Left gripping jaw for upright pins of 2 to 6 mm. Datum: gripper centre line, y forward from the pivots, z up from the lever's mid-plane; the left side is -x.

- Lever: 5 x 8 bar, inner face at x -10, from a shoulder at y 10.5 to its end at y 20.5, with an M3 thread at y 16.5.
- The screw, M3 x 6 socket head, is turned from the centre-line side. The jaw must not twist on it.
- Grip point: x 0, y 35.5. The pin is free from z 10 to 19, and a plate passes just above. Below z 10 its housing fills the space ahead of y 31.5.
- The opposite jaw has a nose of 1.5 radius, flanks leaning 32° and 45°; the two meet at x 0.
- Gripper body: up to y 9.5.
- Loads: 18 N outward at the grip, and a rare 80 N knock along z.
- It wears and is replaced. 400 a year.

The grip lies well above the lever, so the jaw is cranked: a foot on the lever, a neck rising forward, and a tip 10 long and 7.5 high, from z 11.5 to 19. A throat of 10 mm radius leaves the housing's space free. At its narrowest the neck is 7.0 x 6.5, and the knock, at the tip's end, gives 80 x 19.5/53 = 29 MPa.

The tip has a 120° notch with a 2 mm root radius. Larger pins rest on both flanks, smaller ones in the root, and the opposite nose still enters when the jaws shut.

A channel 8.05 wide straddles the lever and stops the jaw twisting, so one screw is enough. Its head sinks into a 3.2 mm counterbore with 1.8 mm of steel beneath. The screw then has 4.2 mm of thread in the lever.

C45 is milled from bar and blackened.

The model, in OpenSCAD:

```openscad
// Left jaw.

$fn = 96;
eps = 0.01;

PIVOT_X = 12;
CHAMFER = 0.3;
LEVER_T = 8;
LEVER_L = 20.5;
LEVER_IN = -2;
HUB_FRONT = 10.5;  // the hub ends in a shoulder, which sets the jaw along the finger
JAW_SCREW_Y = 16.5;
JAW_IN = 5;
JAW_OUT = 11.5;
JAW_BACK = HUB_FRONT;
JAW_FRONT = 40.5;
JAW_TOP = 19;
JAW_FOOT = -7;
JAW_CREST = 24;
JAW_SLOPE = 45;
THROAT_R = 10;
TIP_L = 10;
TIP_H = 7.5;
JAW_CHAMFER = 3;
GRIP_Y = JAW_FRONT - TIP_L / 2;
NOTCH = [2, 30, 30];  // radius, lean of the rear flank, lean of the front flank
CHANNEL_W = LEVER_T + 0.05;
CHANNEL_X = PIVOT_X + LEVER_IN;
JAW_HOLE_D = 3.4;
JAW_CBORE_D = 6;
JAW_CBORE_DEPTH = 3.2;

side = -1;
face = NOTCH;

inner = side * JAW_IN;
outer = side * JAW_OUT;
bevel = side * (JAW_OUT - JAW_CHAMFER);

// Points from angle a to angle b around a centre.
function arc(centre, radius, a, b, steps = 24) =
    [for (i = [0:steps]) let (t = a + (b - a) * i / steps)
        centre + radius * [cos(t), sin(t)]];

// The far end of a flank; way is -1 for the rear, 1 for the front.
function flank_end(radius, lean, way) =
    [radius * (1 - cos(lean)) + (TIP_L / 2 - radius * sin(lean)) * tan(lean),
     GRIP_Y + way * TIP_L / 2];

// The gripping face in plan, from the rear flank over the crown to the front flank.
function vee(radius, rear_lean, front_lean) = concat(
    [flank_end(radius, rear_lean, -1)],
    arc([radius, GRIP_Y], radius, 180 + rear_lean, 180 - front_lean),
    [flank_end(radius, front_lean, 1)]
);

module jaw_outline() {
    polygon(concat(
        [[JAW_BACK, JAW_FOOT], [LEVER_L, JAW_FOOT]],
        arc([LEVER_L + THROAT_R, JAW_TOP - TIP_H - THROAT_R], THROAT_R, 180, 90),
        [[JAW_FRONT, JAW_TOP - TIP_H],
         [JAW_FRONT, JAW_TOP],
         [JAW_CREST, JAW_TOP],
         [JAW_BACK, JAW_TOP - (JAW_CREST - JAW_BACK) * tan(JAW_SLOPE)]]
    ));
}

module jaw_plan() {
    polygon(concat(
        vee(face[0], face[1], face[2]),
        [[bevel, JAW_FRONT],
         [outer, JAW_FRONT - JAW_CHAMFER],
         [outer, JAW_BACK],
         [inner, JAW_BACK],
         [inner, JAW_FRONT - TIP_L]]
    ));
}

module channel_profile() {
    polygon([
        [side * CHANNEL_X, CHANNEL_W / 2],
        [side * (JAW_OUT - CHAMFER), CHANNEL_W / 2],
        [side * (JAW_OUT + CHAMFER), CHANNEL_W / 2 + 2 * CHAMFER],
        [side * (JAW_OUT + CHAMFER), -CHANNEL_W / 2 - 2 * CHAMFER],
        [side * (JAW_OUT - CHAMFER), -CHANNEL_W / 2],
        [side * CHANNEL_X, -CHANNEL_W / 2]
    ]);
}

module screw_hole() {
    translate([inner, JAW_SCREW_Y, 0])
        rotate([0, side * 90, 0]) {
            translate([0, 0, -eps])
                cylinder(d = JAW_CBORE_D, h = JAW_CBORE_DEPTH + eps);
            cylinder(d = JAW_HOLE_D, h = JAW_OUT);
        }
}

difference() {
    intersection() {
        rotate([90, 0, 90])
            linear_extrude(2 * JAW_OUT + 2, center = true)
                jaw_outline();
        linear_extrude(2 * JAW_TOP + 2, center = true)
            jaw_plan();
    }

    // top chamfer
    translate([outer, JAW_FRONT + eps, JAW_TOP])
        rotate([90, 0, 0])
            linear_extrude(JAW_FRONT + eps)
                circle(JAW_CHAMFER, $fn = 4);

    // the channel keeps the jaw square on its lever
    translate([0, JAW_FRONT - TIP_L, 0])
        rotate([90, 0, 0])
            linear_extrude(JAW_FRONT - TIP_L)
                channel_profile();

    screw_hole();
}
```
